Each transformer coil brings out five voltage taps, and each tap needs a solid terminal for a bolted lead: 15 per unit, 7,500 a year.

Measure outward from the coil's insulated face.

- An insulating board, 6 mm thick, is banded over the terminals' feet and holds them to the coil. Each terminal stands out through a round 13 mm hole in it, countersunk to 16 mm underneath.
- The winding's 1.7 mm wire is welded to the terminal's side at 11 mm.
- The lead has an M5 ring lug with a 10 mm palm, centred at 18 mm, on a bolt parallel to the coil's face. It is tightened to 3 N·m, perhaps without a second spanner.
- The next terminal on the same side is 26 mm above, centre to centre. Keep at least 8 mm between them.

Current is 5.4 A. The coil is varnished and baked, but the contact face must stay clean.

At 7,500 a year a progressive die pays, so the tab is an L stamped from 3 mm ETP copper strip and tinned.

The bolt sets the section, not the current. If nobody holds the bolt, 3 N·m bends the leg edgewise: 3000 / (3 × 12²/6) = 42 MPa, which copper bears. At the bolt hole 5.4 A flows through 19.5 mm², only 0.3 A/mm².

The leg is 12 mm wide; its 12.4 mm diagonal passes the 13 mm hole, and 14 mm stays free to the next tab. It stands out 26 mm, with a 5.5 mm hole at 18 mm. A 10 mm washer there clears the weld by 2 mm and the board by more. The 16 mm foot lies under the board. The inside bend radius is 3 mm, one thickness, and the countersink makes room for it.

The part in FreeCAD (millimetres):

```python
"""Tap tab."""

import FreeCAD as App
import Part
from FreeCAD import Vector

M5_HOLE = 5.5
TAP_W, TAP_T, TAP_FOOT, TAP_L, TAP_HOLE_AT = 12, 3, 16, 26, 18


def folded(t, start, corner, end):
    """Section of sheet bent square, by the corners of its outer face, anticlockwise."""
    u = (start - corner).normalize()
    v = (end - corner).normalize()
    centre = corner + (u + v) * (2 * t)
    to_bend = (u + v).normalize() * -1
    edges = [
        Part.LineSegment(start, centre - v * (2 * t)),
        Part.Arc(centre - v * (2 * t), centre + to_bend * (2 * t), centre - u * (2 * t)),
        Part.LineSegment(centre - u * (2 * t), end),
        Part.LineSegment(end, end + u * t),
        Part.LineSegment(end + u * t, centre - u * t),
        Part.Arc(centre - u * t, centre + to_bend * t, centre - v * t),
        Part.LineSegment(centre - v * t, start + v * t),
        Part.LineSegment(start + v * t, start),
    ]
    return Part.Face(Part.Wire([e.toShape() for e in edges]))


section = folded(TAP_T, Vector(TAP_FOOT, 0, 0), Vector(0, 0, 0), Vector(0, -TAP_L, 0))
section.translate(Vector(0, 0, -TAP_W / 2))
tab = section.extrude(Vector(0, 0, TAP_W))

hole = Part.makeCylinder(M5_HOLE / 2, TAP_T, Vector(0, -TAP_HOLE_AT, 0), Vector(1, 0, 0))
tab = tab.cut(hole)

result = tab
Part.show(result)
```
